Where the rod of a hydraulic cylinder leaves its steel head, this part guides it and keeps the oil in. The head has a 56 H7 bore, 29 mm deep from an outer shoulder that narrows to 38 mm, and on the oil side the bore opens to 60 mm; a hard-chromed 36 mm rod, ground to 35.92 mm, passes through at up to 0.4 m/s, and a separate wiper further out keeps dirt away. Oil stands at up to 210 bar on the inner side, the part must be changeable without special tools for its seals, and 400 are needed a year.

A rod bearing that must also hold a seal suits phosphor bronze, which runs well on chrome. It is turned from bronze tube, 28 mm long, and at 55.96 mm across it slides into the head. The bore is turned straight to 36 H8, as no press fit closes it.

Oil pushes the gland outward with 21 x π/4 x (56² - 36²) = 30 kN. The head's shoulder takes this at 24.5 MPa, so no circlip or thread is needed.

The gland slides into its seat so that it can be changed. A press fit of 0.04 mm could hold it with 24 MPa x 4,150 mm² x 0.15 = 15 kN, and through the head's 38 mm hole only 0.5 mm of its end can be reached round the chamfered bore, where that force would crush the bronze at about 260 MPa. In the sliding fit only the O-ring's friction holds it, a few hundred newtons at most. With the head off and the rod and its seal out, a common inner puller hooks behind the lip of the seal's groove and draws the gland out on the oil side.

The rod seal lies at the oil end in a groove 46 mm across and 8 mm wide. The groove's lip on the oil side is cut down to 44.5 mm, so a stiff seal snaps in over 0.75 mm and need not be folded. Behind it 17 mm of plain bore guide the rod. Round the outside, a groove 4.8 mm wide and 2 mm deep takes an O-ring that shuts the way past the sliding fit. On the O-ring's outer side lies a PTFE back-up ring 1.4 mm thick, as 210 bar could press the rubber into the gap of up to 0.07 mm. As far as the O-ring, oil also presses on the gland's outside; this closes the bore by 0.02 mm at most, and leaves the rod at least 0.06 mm of play.

CAD program (build123d, mm):

```python
"""Rod gland. Its oil end is at z = 0; the end at z = 28 lies on the head's shoulder."""

import math
from functools import cache
from typing import NamedTuple
from build123d import *

SLIP = 0.04  # comes off a diameter that slides into an H7 bore
LEAD_IN = 0.5  # chamfer of turned edges and bored mouths
STOCK = 4  # machining stock on castings
ROD_D = 36
SLIT = 3
CENTRE = [(0, 0)]
KEYS = {5: (5, 3, 2.3), 6: (6, 3.5, 2.8), 8: (7, 4, 3.3)}  # DIN 6885, by width: height, depth in the shaft and in the hub
GLANDS = {1.5: (2, 1.2), 2: (2.5, 1.6), 2.5: (3.4, 2)}  # O-ring grooves, by cord: width, depth; 20% squeeze, 80% fill at most
DRILL_POINT = 1 / math.tan(math.radians(59)) / 2  # length of a drill's point, in diameters


def steps(z, *lengths):
    """A stepped outline as (diameter, z) points, from z through (diameter, up to z) steps."""
    points = []
    for d, to in lengths:
        points = points[:-1] + [(d, to)] if points and points[-1][0] == d else points + [(d, z), (d, to)]
        z = to
    return points


class Bore(NamedTuple):
    """A round seat or pocket below a face; cored: the hole that is there before."""
    plane: Plane
    d: float
    depth: float
    cored: float = 0
    spots: list = CENTRE
    chamfer: float = LEAD_IN


class Facing(NamedTuple):
    """Stock taken off above a face, over a circle or a (length, width); inner: a hole in the face."""
    plane: Plane
    size: float | tuple
    stock: float = STOCK
    inner: float = 0
    spots: list = CENTRE


class Keyseat(NamedTuple):
    """A round-ended slot along the plane's x."""
    plane: Plane
    width: float
    length: float


class Groove(NamedTuple):
    """A groove in a bore, below the plane."""
    plane: Plane
    d: float
    width: float


class Gland(NamedTuple):
    """The groove for an O-ring in a face; lobes: (diameter, spots) of the pockets that it is led round."""
    plane: Plane
    bore: float
    cord: float
    lobes: tuple = ()


class Undercut(NamedTuple):
    """A ring cut away outside a diameter, below the plane."""
    plane: Plane
    d: float
    width: float


class Slit(NamedTuple):
    """A saw cut that lies in the plane: it runs along x and comes in from +y up to the origin."""
    plane: Plane
    length: float
    depth: float


class Round(NamedTuple):
    """A turned piece: outside and bore as (diameter, z) points with z rising; grooves as (diameter, z, width); bell: the radius of the bore's two mouths."""
    outside: list
    bore: list = []
    grooves: list = []
    bore_grooves: list = []
    bell: float = 0


def ring_groove(d, z, cord):
    """The groove round a shaft for an O-ring that lies at z."""
    width, depth = GLANDS[cord]
    return d - 2 * depth, z - width / 2, width


GLAND_RING_Z = 17
BACK_UP_T = 1.4  # PTFE ring beside the O-ring, on the side away from the oil
GLAND_L, GLAND_BORE = 28, ROD_D + 0.02  # the middle of H8
GLAND_ROUND = Round(steps(0, (56 - SLIP, GLAND_L)), steps(0, (44.5, 5), (GLAND_BORE, GLAND_L)), [(*ring_groove(56, GLAND_RING_Z, 2.5)[:2], GLANDS[2.5][0] + BACK_UP_T)], [(46, 3, 8)])  # the oil holds it on its shoulder


def chamfered(points, size=LEAD_IN):
    """A closed (diameter, z) outline, anticlockwise, with its square outside corners broken."""
    out = []
    for a, b, c in zip(points[-1:] + points[:-1], points, points[1:] + points[:1]):
        before, after = Vector((b[0] - a[0]) / 2, b[1] - a[1]), Vector((c[0] - b[0]) / 2, c[1] - b[1])
        if b[0] and before.cross(after).Z > 0 and abs(before.dot(after)) < 1e-6 and min(before.length, after.length) > 1.8 * size:
            out += [(b[0] + 2 * way.X, b[1] + way.Y) for way in (-before.normalized() * size, after.normalized() * size)]
        else:
            out.append(b)
    return out


def section_of(shape):
    """The half section of a turned piece, without its grooves."""
    (_, low), (_, high) = shape.outside[0], shape.outside[-1]
    bore = shape.bore or [(0, low)]
    return chamfered(shape.outside + ([(0, high)] if bore[-1][1] < high else []) + bore[::-1])


def revolved(points, plane=Plane.XY, mode=Mode.ADD, radius=0):
    """Revolves a closed (diameter, z) outline about the plane's normal; radius rounds its corners."""
    with BuildSketch(Plane(plane.origin, plane.x_dir, -plane.y_dir)) as half:
        with BuildLine():
            Polyline(*[(d / 2, z) for d, z in points], close=True)
        make_face()
        if radius:
            fillet([v for v in half.vertices() if v.X > 1e-6], radius)
    return revolve(half.sketch, Axis(plane.origin, plane.z_dir), mode=mode)


def cone(plane, d, low, high, top=None, mode=Mode.ADD, radius=0):
    """A cylinder along the plane's normal, or a cone that ends in the diameter top."""
    return revolved([(0, low), (d, low), (top or d, high), (0, high)], plane, mode, radius)


def sleeve(d, bore, low, high, plane=Plane.XY, mode=Mode.ADD):
    revolved([(bore, low), (d, low), (d, high), (bore, high)], plane, mode)


def slab(plane, size, radius, height, taper=0, mode=Mode.ADD):
    """A rectangle with round corners, extruded from the plane."""
    with BuildSketch(plane) as outline:
        RectangleRounded(*size, radius) if radius else Rectangle(*size)
    return extrude(outline.sketch, height, taper=taper, mode=mode)


def turn(shape):
    revolved(section_of(shape))
    for d, z, width in shape.grooves:
        sleeve(d + 30, d, z, z + width, mode=Mode.SUBTRACT)
    for d, z, width in shape.bore_grooves:
        cone(Plane.XY, d, z, z + width, mode=Mode.SUBTRACT)
    if shape.bell:
        for (d, z), way in ((shape.bore[0], 1), (shape.bore[-1], -1)):
            with BuildSketch(Plane.XZ) as corner:
                with Locations((d / 2, z)):
                    Rectangle(2 * shape.bell, 2 * shape.bell)
                with Locations((d / 2 + shape.bell, z + way * shape.bell)):
                    Circle(shape.bell, mode=Mode.SUBTRACT)
            revolve(corner.sketch, Axis.Z, mode=Mode.SUBTRACT)


def tap_drill(hole):
    return round(hole.d - hole.pitch + 0.001, 1)


def drilled_depth(hole):
    """How deep a blind hole is drilled at full diameter."""
    return hole.depth + 2 * hole.pitch


def cutter_outline(feature):
    """The (diameter, z) outline of what a round feature takes away."""
    if isinstance(feature, Facing):
        return [(0, 0), (feature.size, 0), (feature.size, feature.stock + 1), (0, feature.stock + 1)]
    if isinstance(feature, Groove):
        return [(0, 0), (feature.d, 0), (feature.d, -feature.width), (0, -feature.width)]
    d, depth = feature.d, feature.depth
    mouth = [(0, 0), (d + 2 * feature.chamfer, 0), (d, -feature.chamfer)] if feature.chamfer else [(0, 0), (d, 0)]
    if isinstance(feature, Bore):
        return [*mouth, (d, -depth), (0, -depth)]
    if feature.sink:
        mouth = [(0, 1), (feature.sink[0], 1), (feature.sink[0], -feature.sink[1]), (d, -feature.sink[1])]
    if feature.through:
        return [*mouth, (d, -depth), (0, -depth)]
    drill, floor = tap_drill(feature) if feature.pitch else d, drilled_depth(feature)
    return [*mouth, (d, -depth), *([(drill, -depth), (drill, -floor)] if drill < d else []), (0, -floor - drill * DRILL_POINT)]


def spots_of(feature, rise=0):
    """The places of a feature's holes, rise above its face."""
    return [feature.plane.location * Pos(u, v, rise) for u, v in (CENTRE if isinstance(feature, Groove) else feature.spots)]


def gland_outline(gland, grow=0.0):
    """What the middle of an O-ring's groove encloses, or one of its sides."""
    with BuildSketch() as outline:
        Circle((gland.bore + gland.cord) / 2 + grow)
        if gland.lobes:
            with Locations(*gland.lobes[1]):
                Circle(gland.lobes[0] / 2 + grow)
            fillet([v for v in outline.vertices() if abs(v.Y) > 1], 6 - grow)
    return outline.sketch


def machine(*features):
    """Cuts faces, seats, holes, keyseats, grooves and slits, in turn."""
    for feature in features:
        if isinstance(feature, Keyseat):
            with BuildSketch(feature.plane) as slot:
                SlotOverall(feature.length, feature.width)
            extrude(slot.sketch, KEYS[feature.width][1], both=True, mode=Mode.SUBTRACT)
        elif isinstance(feature, Gland):
            width, depth = GLANDS[feature.cord]
            with BuildSketch(feature.plane) as groove:
                add(gland_outline(feature, width / 2))
                add(gland_outline(feature, -width / 2), mode=Mode.SUBTRACT)
            extrude(groove.sketch, depth, -feature.plane.z_dir, mode=Mode.SUBTRACT)
        elif isinstance(feature, Undercut):
            sleeve(2 * feature.d, feature.d, -feature.width, 0, feature.plane, Mode.SUBTRACT)
        elif isinstance(feature, Slit):
            with Locations(feature.plane.location * Pos(0, feature.depth / 2 + 1)):
                Box(feature.length + 2, feature.depth + 2, SLIT, mode=Mode.SUBTRACT)
        else:
            if isinstance(feature, Facing) and isinstance(feature.size, tuple):
                cutter = slab(Plane.XY, feature.size, 25 * (min(feature.size) > 50), feature.stock + 1, mode=Mode.PRIVATE)
            else:
                cutter = revolved(cutter_outline(feature), mode=Mode.PRIVATE)
            add([place * cutter for place in spots_of(feature)], clean=False, mode=Mode.SUBTRACT)


def turned_piece(shape, features=None):
    with BuildPart() as piece:
        turn(shape)
        machine(*(features or {}).values())
    return piece.part


@cache
def make_rod_gland():
    return turned_piece(GLAND_ROUND)


result = make_rod_gland()
```
